- Job: takes drive from a bevel wheel in a pipe crawler's hull, passes it to a spur gear, and carries a road wheel outside.
- Stations along the axle, in mm outward from the crawler's middle plane:
  - bevel wheel, bore 12, 4 mm keyway: 18.4 to 32, slid on by hand; then a loose spacer to 36
  - ball bearing 12 × 24 × 6: 36 to 42
  - spur gear, bore 14, 4 mm keyway: 42.5 to 56, fitted from the inner end
  - second such bearing: 57 to 63
  - two lip seals for a 12 mm shaft: 63 to 70, pushed on from the wheel end
  - wheel hub, hexagon 9 across flats: 71.5 to 76.5. The wheel's disc lies against 76.5 and is held by a central M4 screw.
- Load: 9 N m peak, which may all go to the gear or all to the wheel; 172 N on the wheel.
- Up to 100 rpm. Gritty sewage reaches the outer seal.
- 300 a year.

The seal track decides the material: it must be hard against grit and must not rust. 420 stainless does both. The axle is turned, its track induction hardened and its seats ground.

Diameters step up from both ends to a 17 mm collar at 56 to 57, which stops the gear on one side and the outer bearing on the other. The gear seat is 14.02 mm for a press fit, and its step backs the inner bearing. The bevel seat is 11.98 mm, so that wheel slides on by hand.

Its 12 mm key has 8 mm of straight flank: 9 N m/6 mm = 1,500 N over 8 × 1.5 mm is 125 N/mm². The gear's 10 mm key sees 143 N/mm².

From 70 mm a cone falls from 12 to 10.4 mm and leads the seal lips on uncut. The hexagon beyond is 8.94 mm across flats, which leaves the hub 0.06 mm to slide. An M4 thread, 9.5 mm deep, takes the wheel's screw.

The model, in build123d:

```python
"""Drive axle."""

from collections import namedtuple
from math import dist, radians, tan
from build123d import *

HULL_Y = 57
GEAR_OUT = 56
INNER_BEARING = 36
OUTER_BEARING = HULL_Y
AXLE_D, GEAR_SEAT_D, GEAR_HUB, AXLE_HEX, HEX_PLAY = 12, 14, 42.5, 9, 0.06  # the play comes off the axle's flats
TRACK_END = 70
DRIVE_AXLE_END = 18
BEVEL_KEY = 25.5
BEVEL_KEY_LONG = 12
HUB_IN = 71.5
HUB_OUT = 76.5
THREAD_PITCH = {1.6: 0.35, 2: 0.4, 2.5: 0.45, 3: 0.5, 4: 0.7, 5: 0.8, 6: 1, 8: 1.25}
SNUG = 0.02
FLOAT = 0.2
LEAD_IN = 0.4
X, Y, Z = Vector(1, 0, 0), Vector(0, 1, 0), Vector(0, 0, 1)
CUT = Mode.SUBTRACT


def plan(z):
    """Sketch in x and y."""
    return Plane.XY.offset(z)


def cross(x):
    """Sketch in y and z."""
    return Plane.YZ.offset(x)


def aim(at, way, zero=None):
    """A place whose z axis points along way."""
    way = Vector(way).normalized()
    return Location(Plane(origin=at, z_dir=way, x_dir=zero or (Y if abs(way.X) > 0.9 else X - way * way.X)))


def outline(points):
    """A polygon; a third number rounds that corner."""
    with BuildSketch() as sketch:
        Polygon(*[p[:2] for p in points], align=None)
        for u, v, r in [p for p in points if len(p) == 3]:
            fillet(sketch.vertices().sort_by_distance((u, v, 0))[0], r)
    return sketch.sketch


def turn(profile, plane=Plane.XZ, axis=Axis.Z, mode=Mode.ADD):
    """Revolves a half section of (radius, station) points."""
    revolve(plane * outline(profile), axis, mode=mode)


def pad(plane, sketch, amount, mode=Mode.ADD, both=False):
    extrude(plane * sketch, amount, dir=plane.z_dir, both=both, mode=mode)


Holes = namedtuple("Holes", "points way d depth core end through flat fit sink pitch")
HOLES = []  # the hole table of the piece in hand, which the machine programs read
POINT = tan(radians(20))  # drills have 140 degree points


def cut_holes(h):
    r, core = h.d / 2, h.core / 2
    wall = [(h.sink / 2, 0), (r, h.sink / 2 - r)] if h.sink else [(r, 0)]
    wall += [(r, h.depth)] + ([(core, h.depth), (core, h.end)] if h.end > h.depth else [])
    section = [(0, 0), *wall, (0, h.end if h.through or h.flat else h.end + core * POINT)]
    cutter = Solid.revolve(Face(Wire.make_polygon([(u, 0, v) for u, v in section])), 360, Axis.Z)
    add([aim(p, h.way) * cutter for p in h.points], mode=CUT)


def hole(points, way, d, depth, through=False, flat=False, fit=False, sink=0, pitch=None):
    """Holes from points along way. flat: a flat bottom; fit: reamed or bored; sink: diameter of a 90 degree mouth; pitch: tapped."""
    core, end = d, depth
    if pitch:
        core, end = d - pitch, depth if through else depth + 2 * pitch
    elif fit and not (through or flat):
        core, end = round(d - 0.2, 1), depth + 0.8
    HOLES.append(Holes([tuple(p) for p in points], tuple(way), d, depth, core, end, through, flat, fit, sink, pitch))
    cut_holes(HOLES[-1])


def tapped(points, way, d, depth, through=False, pitch=None):
    hole(points, way, d, depth, through, pitch=pitch or THREAD_PITCH[d])


def hexagon_trim(flats, z0, z1, d):
    """Mills a hexagon on a round of diameter d."""
    with BuildSketch() as waste:
        Circle(d / 2 + 2)
        RegularPolygon(flats / 2, 6, major_radius=False, mode=CUT)
    pad(plan(z0), waste.sketch, z1 - z0, CUT)


def key_seat(radius, middle, length, width, depth):
    """DIN 6885 keyway in a shaft along z, on its +x side."""
    with BuildSketch() as seat:
        with Locations((0, middle)):
            SlotOverall(length, width, rotation=90)
    pad(cross(radius - depth), seat.sketch, depth + 1, CUT)


def rod(*steps, start=0.0, bore=0):
    """The half section of a stepped shaft from start: (diameter, to station[, chamfer before[, chamfer after[, its length, for a cone]]]) for each step; a negative chamfer fills the corner."""
    points, z = [(bore / 2, start)], start
    for d, to, *ends in steps:
        before, after, cone = (*ends, 0, 0, 0)[:3]
        points += [(d / 2 - before, z), (d / 2, z + before)] if before else [(d / 2, z)]
        points += [(d / 2, to - (cone or abs(after))), (d / 2 - after, to)] if after else [(d / 2, to)]
        z = to
    return distinct(points + [(bore / 2, z)])


def distinct(points):
    return [p for p, q in zip(points, [None, *points]) if q is None or dist(p, q) > 1e-6]


HEX_START, HEX_ROUND, BEVEL_SEAT_D = HUB_IN - FLOAT, 10.4, AXLE_D - SNUG


def axle_profile(start=INNER_BEARING):
    """A cone leads the seals' lips from the hexagon on to their track; the wheel is clamped on the axle's end."""
    inner = [(BEVEL_SEAT_D, INNER_BEARING, LEAD_IN), (AXLE_D, INNER_BEARING + 6)] if start < INNER_BEARING else [(AXLE_D, INNER_BEARING + 6, LEAD_IN)]
    return rod(*inner, (GEAR_SEAT_D + 0.02, GEAR_OUT, LEAD_IN), (17, OUTER_BEARING),
               (AXLE_D, HEX_START, 0, (AXLE_D - HEX_ROUND) / 2, HEX_START - TRACK_END), (HEX_ROUND, HUB_OUT, 0, 0.6), start=start)


KEY_Z = (GEAR_HUB + GEAR_OUT) / 2
start = DRIVE_AXLE_END

with BuildPart() as shaft:
    turn(axle_profile(start))
    hexagon_trim(AXLE_HEX - HEX_PLAY, HEX_START, HUB_OUT, AXLE_D)
    key_seat(GEAR_SEAT_D / 2, KEY_Z, 10, 4, 2.5)
    tapped([(0, 0, HUB_OUT)], -Z, 4, 9.5)
    if start < INNER_BEARING:
        key_seat(AXLE_D / 2, BEVEL_KEY, BEVEL_KEY_LONG, 4, 2.5)

result = shaft.part
```
